- Swings about a pivot and carries a belt tensioner's idler.
- Datum: pivot axis, z = 0 at the front; angles anticlockwise from the line to the idler, seen from the engine (+z).
- Idler axis 115 mm out: bearing 17 × 40 × 12 from z 29.5, M10 bolt to z 23.5; pulley 76 mm diameter from z 21. Belt: 420 N at z 36.25.
- Pivot bushing: 27 mm outside, z 6.3 to 42.3, key 4 × 2.5 at -90°. Thrust washer: 36 mm, top at z 6.
- Housing: spigot radius 36.5 down to z 5, skirt from z 12. Stops: at 222°, z 13 to 18.5, and 10.5 mm either side of the idler line, z 13.5 to 18.5; 36° swing.
- Spring: coil radius 25.5; straight leg at z 12.5, 20 mm from the axis, square to 235°; 1.8 kN.
- Damper shoe: z 5.5 to 21.5, 230° to 323°; end face through radius 33 at 235°, slanted 35°.
- Half-inch square bar, 400 mm, 200 N. Salt, 100 °C.
- 100,000 a year.

The belt pulls about 30 mm above the beam's middle, so it twists the beam and tilts the idler. The beam is 12.5 mm deep, hollow from the front, with walls of about 4 to 5 mm and crossed ribs. Die-cast aluminium A380 gives these ribs, the hub, the post and the stops at no extra operation.

The pivot bore and the 16.99 mm stub are machined in one set-up, so that they are parallel. The stub ends 0.2 mm below the bearing's face, so the bolt clamps the inner ring.

A post on the hub takes the root of the spring's leg, and a ramp at 35° takes the shoe. A web under the leg ties the ramp to the hub, because the ramp carries more than a kilonewton. The 12.8 mm square is cored from both ends, 51 mm out. The block round it meets the housing's stops, so the bar's push has a short way to them.

CAD program (CadQuery, mm):

```python
"""Arm."""

import cadquery as cq
from math import asin, cos, degrees, radians, sin, tan

WALL, RIB_W, CAST_EDGE, SMALL_EDGE = 4, 3, 1.5, 0.8
DRAFT = 1.5
CORE_DRAFT = 3
POCKET_DRAFT = 5
STOCK, LEAD_IN = 0.3, 0.5  # left on cast faces for machining; chamfer where a fit enters
TOP = 55
FLANGE_Z = 20
WINDOW_AT = 260
WINDOW_W = 11.5
SPIGOT_Z, SPIGOT_R = 5, 36.5  # the skirt goes on down inside the arm's rim, a labyrinth all round
DRUM_D = 69
STOP_AT = 279
STOP_Z = 13
STOP_R = 41.5
LUG_W, LUG_IN, LUG_TOP, BUTTRESS_W = 6.5, 38, 18.5, 13
BLOCK_W = 21
STOP_MID = (STOP_Z + LUG_TOP) / 2
ARM_AT, ARM_L = 57, 115
COVER_R, ARM_PARTING, RIM_TOP = 39, 9, 10.8
BEAM_TOP, BEAM_ROOT_W, BEAM_END_W, BEAM_EDGE, BEAM_BLEND, ROOT_BLEND = 12.5, 32, 27, 2.5, 3, 6
POST_R, GUSSET_L, GUSSET_R, DRIVE_X, DRIVE_BOSS_R = 15.8, 13, 6, 51, 17.5
DRIVE_SQUARE, DRIVE_DRAFT = 12.8, 0.6  # cored from both ends; 1/2 inch square drive to ISO 1174 (12.76 to 13.03)
HUB_D, HUB_BORE, HUB_TOP, RECESS_D, RECESS_H = 33.4, 27, 42.3, 38, 6
RIM_IN, RIB_OUT = SPIGOT_R + 0.7, DRUM_D / 2 - 1.2  # the cover's rim and ribs clear the spigot
POST_TOP, SEAT_D, THREAD_Z, BRACE_ANGLE = 25.5, 24, 22, 27
CORE_PINS, CORE_PIN_D = [(41.5, -11), (41.5, 11), (DRIVE_X, -12), (DRIVE_X, 12)], 5  # round the square
BED_RIBS, COIL_RIBS = (12, 72), (-30, -10, 10, 30, 70, 110, 150)  # from the spring's leg; from the beam, which they tie to the hub
DECK, DECK_R = 9, RECESS_D / 2 + WALL  # over the recess; the spring's leg passes above it
WIRE = 6
TANG_Z = 47.5
TANG_BEND_R = 10
COIL_R, COIL_PITCH, COIL_ANGLE = 25.5, 6.8, 1737  # left-hand; it ends where the damper pushes the arm the same way as the belt
END_ANGLE = 180  # the last of the coil falls faster, so that the leg passes under it
LEG_R = 18
LEG_BEND = 74
LEG_Z = 12.5
TANG_SIDE = (WINDOW_W - WIRE) / 2
TANG_ANGLE = degrees(asin((TANG_SIDE + TANG_BEND_R) / (COIL_R + TANG_BEND_R)))
COIL_AT, EVEN_ANGLE = WINDOW_AT + TANG_ANGLE, COIL_ANGLE - END_ANGLE
LEG_AT, END_PITCH = COIL_AT + COIL_ANGLE + LEG_BEND, ((TANG_Z - LEG_Z) * 360 - COIL_PITCH * EVEN_ANGLE) / END_ANGLE
LEG_X, LEG_ROOT = LEG_R + (COIL_R - LEG_R) * cos(radians(LEG_BEND)), (COIL_R - LEG_R) * sin(radians(LEG_BEND))
SHOE_IN = 26.5
SHOE_OUT = 33
SHOE_BACK, SHOE_STEP = 30, 9  # above the step only its back goes on, beside the coil
RAMP_SLANT, RAMP_ANGLE, RAMP_DRAFT, FULCRUM_R = 35, 40, 1, 8  # the ramp's slant sets the damping
WEB_R, WEB_ANGLES, WEB_BLEND, WEB_EDGE, LEG_PLAY = 24.5, (-7, 3), 3, 0.3, 2  # a web under the leg ties the ramp to the hub
WEB_CORE_R, WEB_CORE_ANGLES = (24, 29.5), (-35, -15)  # cored from the outer face
SHOE_Z = SPIGOT_Z + LEAD_IN
RAMP = cq.Location((SHOE_OUT, 0, 0), (0, 0, 1), RAMP_SLANT)
KEY_AT, KEY_W, KEY_H, KEY_PLAY = -90, 4, 2.5, 0.3  # from the beam; the bushing's slit lies opposite, on the unloaded side
PULLEY_Z = 21
BEARING_W = 12
BEARING_Z = 29.5
STUB_D = 16.99  # g6: the inner ring stands still, is clamped, and comes off by hand
BEARING_TOP = BEARING_Z + BEARING_W
STUB_TOP = BEARING_TOP - 0.2
BOLT_D = 10
BOLT_PITCH = 1.5


def polar(r, angle):
    return r * cos(radians(angle)), r * sin(radians(angle))


def lean(height, angle=DRAFT):
    return height * tan(radians(angle))


def coil_z(angle, turn=0):
    """The height of the wire's middle where that turn of the spring passes that angle."""
    run = 360 * turn + (angle - COIL_AT) % 360
    return TANG_Z - (COIL_PITCH * min(run, EVEN_ANGLE) + END_PITCH * max(run - EVEN_ANGLE, 0)) / 360


def section(*corners):
    """An outline through (r, z) or (r, z, corner radius)."""
    sketch = cq.Sketch().polygon([c[:2] for c in (*corners, corners[0])])
    for r, z, radius in (c for c in corners if len(c) == 3):
        sketch = sketch.vertices(cq.selectors.NearestToPointSelector((r, z, 0))).fillet(radius).reset()
    return sketch


def turned(*corners):
    return cq.Workplane("XZ").placeSketch(section(*corners)).revolve(360, (0, 0, 0), (0, 1, 0))


def sector(inner, outer, start, end):
    """A plate, 1 thick, between two radii and two angles."""
    middle = (start + end) / 2
    return (
        cq.Workplane()
        .moveTo(*polar(outer, start))
        .threePointArc(polar(outer, middle), polar(outer, end))
        .lineTo(*polar(inner, end))
        .threePointArc(polar(inner, middle), polar(inner, start))
        .close()
        .extrude(1)
    )


def outline(face, inset, z):
    """The smooth outline of a flat face, moved inwards and to a height."""
    edges, runs = list(face.outerWire()), []
    for edge in edges:
        probe = edge.positionAt(0.5) + edge.tangentAt(0.5).cross(cq.Vector(0, 0, 1)) * 0.01
        inside = face.distance(cq.Vertex.makeVertex(*probe.toTuple())) < 0.001
        across = cq.Vector(0, 0, inset if inside else -inset)
        runs.append([edge.positionAt(t) + edge.tangentAt(t).cross(across) for t in (0, 0.5, 1)])
    # Each edge ends where the next one begins
    ends = []
    for run, after in zip(runs, runs[1:] + runs[:1]):
        ends.append(min((run[0], run[2]), key=lambda p: min((p - after[0]).Length, (p - after[2]).Length)))
    path = cq.Workplane(origin=(0, 0, z)).moveTo(ends[-1].x, ends[-1].y)
    for edge, run, end in zip(edges, runs, ends):
        if edge.geomType() == "LINE":
            path = path.lineTo(end.x, end.y)
        else:
            path = path.threePointArc((run[1].x, run[1].y), (end.x, end.y))
    return path.close().val()


def drafted(plate, z, to, angle=DRAFT, edge=0):
    """The outline of each piece of a plate drawn out from one height to another with draft, and its far edge rounded."""
    solids = []
    for face in plate.faces("<Z").vals():
        wires = [outline(face, 0, z), outline(face, lean(abs(to - z), angle), to)]
        prism = cq.Workplane(obj=cq.Solid.makeLoft(wires, True))
        if edge:
            prism = prism.faces(">Z" if to > z else "<Z").edges().fillet(edge)
        solids.append(prism.val())
    return cq.Workplane().newObject(solids)


def lug(angle, *levels):
    """A lug or rib at that angle, lofted through rectangles (z, inner, outer, one side, other side)."""
    sketches = []
    for z, inner, outer, a, b in levels:
        sketch = cq.Sketch().push([((inner + outer) / 2, (a + b) / 2)]).rect(outer - inner, abs(b - a)).reset()
        sketches.append(sketch.vertices().fillet(SMALL_EDGE).reset().moved(cq.Location((0, 0, z))))
    return cq.Workplane().placeSketch(*sketches).loft(ruled=True).rotate((0, 0, 0), (0, 0, 1), angle)


def rib(angle, inner, outer, root, crest, width=RIB_W):
    grow = lean(abs(crest - root), CORE_DRAFT)
    return lug(angle, (root, inner - grow, outer + grow, -width / 2 - grow, width / 2 + grow), (crest, inner, outer, -width / 2, width / 2))


def arm_casting():
    leg, stop, top, seat = LEG_AT - ARM_AT, STOP_AT - ARM_AT, HUB_TOP + STOCK, BEARING_Z + STOCK
    bore, stub, core = HUB_BORE / 2 - STOCK, STUB_D / 2 + STOCK, (BOLT_D - BOLT_PITCH) / 2 - STOCK

    # Outlines, as plates 1 thick
    beam = (
        cq.Workplane()
        .polyline([(0, -BEAM_ROOT_W / 2), (ARM_L, -BEAM_END_W / 2), (ARM_L, BEAM_END_W / 2), (0, BEAM_ROOT_W / 2)])
        .close()
        .extrude(1)
        # at full width from the square to the cover, for the bar's torque
        .union(cq.Workplane().center(DRIVE_X / 2, 0).slot2D(DRIVE_X + 2 * DRIVE_BOSS_R, 2 * DRIVE_BOSS_R).extrude(1))
        .edges("|Z")
        .filter(lambda e: e.Center().x > DRIVE_X + 1)
        .fillet(BEAM_BLEND)
    )
    foot = (
        beam.union(cq.Workplane().circle(COVER_R).extrude(1))
        .union(cq.Workplane().center(ARM_L, 0).circle(POST_R).extrude(1))
        .edges("|Z")
        .filter(lambda e: abs(e.Center().y) > 1 and e.Center().x < COVER_R)
        .fillet(ROOT_BLEND)
        .edges("|Z")
        .filter(lambda e: abs(e.Center().y) > 1 and e.Center().x > ARM_L - POST_R)
        .fillet(CAST_EDGE)
    )
    # between crossed ribs under the beam
    start, end = DRIVE_X + DRIVE_SQUARE / 2 + WALL, ARM_L - POST_R
    pockets = cq.Workplane().rect(end - start, BEAM_END_W - 2 * WALL).extrude(1)
    for way in (1, -1):
        pockets = pockets.cut(cq.Workplane().rect(ARM_L, WALL).extrude(1).rotate((0, 0, 0), (0, 0, 1), way * BRACE_ANGLE))
    pockets = pockets.edges("|Z").fillet(CAST_EDGE).translate(((start + end) / 2, 0, 0))
    square = cq.Workplane().center(DRIVE_X, 0).rect(DRIVE_SQUARE, DRIVE_SQUARE).extrude(1).edges("|Z").fillet(SMALL_EDGE)
    block_end = DRIVE_X + BLOCK_W / 2
    block = (
        cq.Workplane()
        .center((RIB_OUT + block_end) / 2, 0)
        .rect(block_end - RIB_OUT, BLOCK_W + 2 * lean(STOP_MID - ARM_PARTING))
        .extrude(1)
        .edges("|Z")
        .fillet(CAST_EDGE)
    )
    ramp = sector(SHOE_IN + 0.5, RIB_OUT + 0.5, -RAMP_ANGLE, RAMP_ANGLE).cut(
        cq.Workplane(cq.Plane(RAMP)).center(0, DRUM_D / 2 + lean(SHOE_Z - WALL, RAMP_DRAFT)).rect(DRUM_D, DRUM_D).extrude(1)
    )
    for r, web_end in zip((SHOE_BACK, WEB_R), WEB_ANGLES):
        ramp = ramp.union(sector(HUB_D / 2, r, -RAMP_ANGLE, web_end))
    root = cq.Vector(*polar(WEB_R, WEB_ANGLES[0]), 0.5)
    ramp = (
        ramp.edges("|Z")
        .filter(lambda e: (e.Center() - root).Length > 0.1)
        .fillet(SMALL_EDGE)
        .edges("|Z")
        .filter(lambda e: (e.Center() - root).Length < 0.1)
        .fillet(WEB_BLEND)
    )
    # for the spring's leg, over the web
    passage_w = 2 * (LEG_R + LEG_PLAY) + WIRE
    passage = cq.Workplane().center(LEG_X - LEG_R, 0).slot2D(2 * LEG_ROOT + passage_w, passage_w, 90).extrude(1)
    hollow = sector(*WEB_CORE_R, *WEB_CORE_ANGLES).edges("|Z").fillet(CAST_EDGE)

    # The ramp, with the edges rounded where the passage breaks out of it
    ramp_body = drafted(ramp, WALL, SHOE_Z + SHOE_STEP, RAMP_DRAFT)
    passage_body = drafted(passage, FLANGE_Z, DECK, CORE_DRAFT, WEB_BLEND)
    skins = ramp_body.shells().vals() + passage_body.shells().vals()

    def breaks_out(edge):
        middle = edge.positionAt(0.5)
        point = cq.Vertex.makeVertex(*middle.toTuple())
        return middle.z > DECK + 0.1 and all(skin.distance(point) < 0.001 for skin in skins)

    driver = ramp_body.cut(passage_body).edges().filter(breaks_out).fillet(WEB_EDGE)

    # Beam, which sweeps up to the post, and cover
    over_beam = section((-COVER_R, BEAM_TOP), (ARM_L - GUSSET_L, BEAM_TOP, GUSSET_R),
                        (ARM_L - GUSSET_L + lean(TOP - BEAM_TOP, POCKET_DRAFT), TOP), (-COVER_R, TOP))
    arm = (
        drafted(beam, ARM_PARTING, PULLEY_Z)
        .cut(cq.Workplane("XZ").placeSketch(over_beam).extrude(COVER_R, both=True))
        .edges()
        .filter(lambda e: e.Center().z > BEAM_TOP - 0.01 and abs(e.Center().y) > 1 and e.Center().x < ARM_L - GUSSET_L + 1)
        .fillet(BEAM_EDGE)
        .union(drafted(foot, ARM_PARTING, 0, edge=BEAM_EDGE))
    )

    # Stop block, which also deepens the square, and pockets
    arm = arm.union(drafted(block, ARM_PARTING, LUG_TOP))
    arm = arm.cut(turned((0, RIM_TOP), (LUG_IN, RIM_TOP), (LUG_IN + lean(FLANGE_Z - RIM_TOP), FLANGE_Z), (0, FLANGE_Z)))
    arm = arm.cut(drafted(pockets, 0, BEAM_TOP - WALL, CORE_DRAFT, SMALL_EDGE))
    pin = turned((0, 0), (CORE_PIN_D / 2, 0), (CORE_PIN_D / 2 - lean(BEAM_TOP - WALL, CORE_DRAFT), BEAM_TOP - WALL, SMALL_EDGE),
                 (0, BEAM_TOP - WALL))
    for x, y in CORE_PINS:
        arm = arm.cut(pin.translate((x, y, 0)))
    for z in (0, LUG_TOP):
        arm = arm.cut(drafted(square, ARM_PARTING, z, -DRIVE_DRAFT))

    # Rim, and the stop lug on its buttress
    arm = arm.union(turned((0, ARM_PARTING), (COVER_R, ARM_PARTING), (COVER_R - lean(RIM_TOP - ARM_PARTING, POCKET_DRAFT), RIM_TOP, CAST_EDGE),
                           (0, RIM_TOP)))
    left, right = LUG_W + 1 - BUTTRESS_W, LUG_W + 1
    arm = arm.union(lug(stop, *[(z, RIB_OUT, r, left + inset, right - inset) for z, r, inset in
                                ((0.5, COVER_R - BEAM_EDGE, 1.2), (BEAM_EDGE, COVER_R + 0.3, 1), (ARM_PARTING, STOP_R, 0), (RIM_TOP - 0.2, COVER_R, 1))]))
    arm = arm.union(lug(stop, *[(z, LUG_IN + lean(z - ARM_PARTING), STOP_R - 0.1 - lean(z - ARM_PARTING), lean(z - STOP_MID), LUG_W - lean(z - STOP_MID))
                                for z in (ARM_PARTING, LUG_TOP)]))

    # Floor, the ramp that drives the damper with its web, and ribs under damper, leg and last coil
    arm = arm.cut(turned((0, DECK), (DECK_R - lean(DECK - WALL, POCKET_DRAFT), DECK, CAST_EDGE), (DECK_R, WALL, CAST_EDGE),
                         (RIM_IN - lean(RIM_TOP - WALL, CORE_DRAFT), WALL, SMALL_EDGE), (RIM_IN, RIM_TOP), (0, RIM_TOP)))
    arm = arm.union(driver.rotate((0, 0, 0), (0, 0, 1), leg))
    arm = arm.cut(drafted(hollow, 0, DECK - WALL, CORE_DRAFT, SMALL_EDGE).rotate((0, 0, 0), (0, 0, 1), leg))
    for angle in BED_RIBS:
        arm = arm.union(rib(leg + angle, DECK_R - 1, RIB_OUT, WALL, SHOE_Z))
    arm = arm.union(rib(leg + BED_RIBS[0], HUB_BORE / 2, DECK_R - 2, RECESS_H, LEG_Z - WIRE / 2, WALL))
    for angle in COIL_RIBS:
        arm = arm.union(rib(angle, HUB_BORE / 2, RIB_OUT, WALL, coil_z(ARM_AT + angle, COIL_ANGLE // 360) - WIRE / 2))

    # Hub with the fulcrum of the spring's leg and the notch for the bushing's key
    arm = arm.union(turned((0, RECESS_H), (HUB_D / 2 + 2, DECK), (HUB_D / 2, DECK, 1), (HUB_D / 2 - lean(top - DECK, 1), top), (0, top)))
    fulcrum = turned((0, DECK), (FULCRUM_R + lean(LEG_Z - DECK), DECK), (FULCRUM_R - lean(WIRE / 2), LEG_Z + WIRE / 2), (0, LEG_Z + WIRE / 2))
    arm = arm.union(fulcrum.translate((LEG_X - WIRE / 2 - FULCRUM_R, -LEG_ROOT, 0)).rotate((0, 0, 0), (0, 0, 1), leg))
    arm = arm.cut(turned((0, 0), (RECESS_D / 2 + lean(RECESS_H, POCKET_DRAFT), 0), (RECESS_D / 2, RECESS_H, SMALL_EDGE), (bore, RECESS_H),
                         (bore - 0.7, (RECESS_H + top) / 2), (bore, top), (0, top)))
    arm = arm.cut(rib(KEY_AT, 0, HUB_D / 2, top, HUB_TOP - KEY_H - 0.5, KEY_W + KEY_PLAY))

    # Post and the bearing's stub, cored from both ends
    post = turned((0, ARM_PARTING), (POST_R, ARM_PARTING), (POST_R - lean(POST_TOP - ARM_PARTING), POST_TOP, CAST_EDGE), (SEAT_D / 2 + STOCK, POST_TOP, 1),
                  (SEAT_D / 2, seat), (stub + lean(BEARING_W), seat), (stub, STUB_TOP + STOCK), (0, STUB_TOP + STOCK))
    post_core = turned((0, 0), (POST_R - WALL, 0), (POST_R - WALL - lean(THREAD_Z, CORE_DRAFT), THREAD_Z, CAST_EDGE), (core - 0.8, THREAD_Z),
                       (core, STUB_TOP + STOCK), (0, STUB_TOP + STOCK))
    return arm.union(post.translate((ARM_L, 0, 0))).cut(post_core.translate((ARM_L, 0, 0)))


arm = arm_casting()
# Machined hub, stub and M10 thread
arm = arm.cut(cq.Workplane(origin=(0, 0, HUB_TOP)).circle(HUB_D / 2).extrude(WALL))
arm = arm.cut(turned((0, 0), (HUB_BORE / 2, 0), (HUB_BORE / 2, HUB_TOP - LEAD_IN), (HUB_BORE / 2 + LEAD_IN, HUB_TOP), (0, HUB_TOP)))
around_stub = turned((0, STUB_TOP), (STUB_D / 2 - LEAD_IN, STUB_TOP), (STUB_D / 2, STUB_TOP - LEAD_IN), (STUB_D / 2, BEARING_Z), (POST_R, BEARING_Z),
                     (POST_R, TOP), (0, TOP))
arm = arm.cut(around_stub.translate((ARM_L, 0, 0)))
arm = arm.cut(cq.Workplane().center(ARM_L, 0).circle(BOLT_D / 2).extrude(TOP))

result = arm
```
